On a tall field robot, this part joins the frame's legs to the pivot of a wheel pod. Measure from the pivot axis, with y up. The pivot is a car hub with a 66 mm pilot and five M12 studs on 114.3 mm, one of them straight down. Two upright 38.1 mm square legs stand at x = ±70; their clamps, 120 mm tall, are centred at y = 248, each with four M8 bolts on a 70 mm square. Two ribs are welded behind at x = ±70 and lead to a second plate 68 mm away. Two 20 mm square stop blocks pass through at (53, 114), turned 10°, and (−51, 115), turned −11°. They end flush behind and stand 14 mm proud in front, where the pod's cradle strikes them from 3 mm off the plate outwards. The foot carries up to 3 kN down and about 1,100 N m of sideways tilt, and a stop block may be struck upwards with 13 kN. It works outdoors in mud; 80 are needed a year.

The part is flat and full of holes, so I laser-cut it from 8 mm S355, tap it, and coat it after welding. With a second plate 68 mm behind the leg clamps, nuts would be awkward to hold. The eight M8 holes are therefore tapped, and 8 mm gives a thread one diameter long.

The outline follows the loads. It is 168 mm wide round the pivot, which leaves 14 mm outside each rib's centre for welding. It widens to 250 mm at the clamps, 20 mm beyond the outer bolts.

The pilot hole is 66.5 mm and the stud holes 12.5 mm. Each stop block has a 20.4 mm opening with all the vertical play below it. A blow from below then bears on the opening's upper edge: 13,000 / (20 × 8) = 81 MPa. The welds must still keep the block from tipping, since the blow lands 12.5 mm in front of the plate's middle: 13,000 × 12.5 = 163 N m, or 8.1 kN on each of the welds along its top and bottom, 20 mm apart. With 3 mm throats that is 8,100 / (20 × 3) = 135 MPa, against some 240 for a weld in S355. The top one is a fillet in front; the bottom one goes behind, in a bevel on the block, clear of the cradle. A 38 by 190 mm window between the legs takes out about 0.45 kg.

The tilt is the ribs' work; 8 mm plate alone could not take it.

CAD program (CadQuery, mm):

```python
"""Foot plate."""

import cadquery as cq

TYRE_R = 215
PIVOT_Z = 480
POD_RANGE = (-11, 10)  # nose up, nose down
TUBE = 38.1
HALF_TUBE = TUBE / 2
THICK_PLATE = 8
LEG_Y = 70
RAIL_UP = 377
RAIL_BOTTOM_Z = TYRE_R + RAIL_UP - HALF_TUBE
CLAMP_LENGTH = 120
CLAMP_PITCH = 70
CLAMP_HOLES = [(i * CLAMP_PITCH / 2, j * CLAMP_PITCH / 2) for i in (-1, 1) for j in (-1, 1)]
LEG_PLATE_WIDTH = 250
RIB_Y = 70
FOOT_CLAMP_Z, FOOT_BOTTOM, FOOT_KNEE = 728, 395, 610
STUDS = 5
STUD_CIRCLE = 114.3
PILOT_D = 66
BLOCK = 20
BLOCK_REACH = 72

LEG_HOLES = [(s * LEG_Y + y, x) for s in (-1, 1) for x, y in CLAMP_HOLES]
FOOT_UP = FOOT_CLAMP_Z - PIVOT_Z
CRADLE_UP = RAIL_BOTTOM_Z - PIVOT_Z

# right half of the outline: x, y, corner radius
CORNERS = [
    (RIB_Y + 14, FOOT_BOTTOM - PIVOT_Z, 30),
    (RIB_Y + 14, FOOT_KNEE - PIVOT_Z, 30),
    (LEG_PLATE_WIDTH / 2, FOOT_UP - CLAMP_LENGTH / 2, 12),
    (LEG_PLATE_WIDTH / 2, FOOT_UP + CLAMP_LENGTH / 2, 8),
]


def block_hole(angle):
    """The hole for a stop block, which stands so that the cradle's top meets it flat when the pod has pitched by angle."""
    return (
        cq.Workplane("XY")
        .center(BLOCK_REACH if angle > 0 else -BLOCK_REACH, CRADLE_UP + BLOCK / 2 - 0.2)
        .rect(BLOCK + 0.4, BLOCK + 0.4)
        .extrude(THICK_PLATE)
        .rotate((0, 0, 0), (0, 0, 1), angle)
    )


outline = [(x, y) for x, y, _ in CORNERS] + [(-x, y) for x, y, _ in reversed(CORNERS)]
plate = cq.Workplane("XY").polyline(outline).close().extrude(THICK_PLATE)
for _, y, radius in CORNERS:
    plate = plate.edges("|Z").filter(lambda e: abs(e.Center().y - y) < 0.01).fillet(radius)

window = (
    cq.Workplane("XY")
    .center(0, 190)
    .rect(38, 190)
    .extrude(THICK_PLATE)
    .edges("|Z")
    .fillet(12)
)
plate = plate.cut(window)
for angle in POD_RANGE:
    plate = plate.cut(block_hole(angle))

holes = (
    cq.Workplane("XY")
    .circle(PILOT_D / 2 + 0.25)
    .extrude(THICK_PLATE)
)
studs = (
    cq.Workplane("XY")
    .polarArray(STUD_CIRCLE / 2, -90, 360, STUDS)
    .circle(6.25)
    .extrude(THICK_PLATE)
)
bolts = (
    cq.Workplane("XY")
    .pushPoints([(x, FOOT_UP + y) for x, y in LEG_HOLES])
    .circle(4)  # M8
    .extrude(THICK_PLATE)
)

result = plate.cut(holes).cut(studs).cut(bolts)
```
